Each finger of a small gripper is kept parallel by a crank and, beside it, bars of this kind, one above the finger and one below.

- Pivots: two brass bushes, 5 mm outside, 48 mm apart. Each leaves 6.3 mm of height between a nylon washer and a steel face.
- Load: up to 50 N along the bar, when the servo stalls on one finger alone.
- Room: when the jaws are shut, the crank's edge runs parallel to the line of the pivots, 7.2 mm away. A gear tooth passes 6.0 mm from the rear pivot's centre.
- The bar must swing freely through 66 degrees with little play, since play lets the finger splay.
- Pupils touch it.

The product takes 40 a year, in dry rooms.

Width is what the neighbours squeeze. A bar 10 mm wide leaves 2.2 mm to the crank. Its ends reach 5 mm past the pivots with 4 mm corner radii, so the passing tooth clears the rear end by about 0.7 mm.

Strength is no issue. Beside a hole, (10 - 5.05) x 6 = 30 mm² of plywood carries 50 N, which is under 2 MPa. The 6 mm thickness leaves 0.3 mm of end play in the 6.3 mm given.

Play matters more. Both holes are reamed to 5.05 mm, 0.05 mm over the bush, in the same set-up that routs the outline, so their spacing repeats from bar to bar. They have a small chamfer at both faces, and the bar's edges are rounded to 1 mm. It is the same either way up and either way round, so one piece serves all four places.

CAD program (CadQuery, mm):

```python
"""Link."""

import cadquery as cq

PLY = 6
EDGE_R = 1  # every outline is rounded on both faces
LEAD_IN = 0.3
CRANK_L, BAR_W, BAR_R = 48, 10, 4
PIVOT_HOLE = 5.05

# A plywood blank, its edges rounded.
blank = (
    cq.Workplane("XY")
    .center(CRANK_L / 2, 0)
    .rect(CRANK_L + BAR_W, BAR_W)
    .extrude(PLY)
    .edges("|Z")
    .fillet(BAR_R)
    .faces("<Z or >Z")
    .edges()
    .fillet(EDGE_R)
)

link = (
    blank.faces(">Z")
    .workplane(origin=(0, 0, 0))
    .pushPoints([(0, 0), (CRANK_L, 0)])
    .hole(PIVOT_HOLE)
)

# The rims of the holes are the smallest circles in the two faces.
link = (
    link.faces("<Z or >Z")
    .edges("%CIRCLE")
    .edges(cq.selectors.RadiusNthSelector(0))
    .chamfer(LEAD_IN)
)

result = link
```
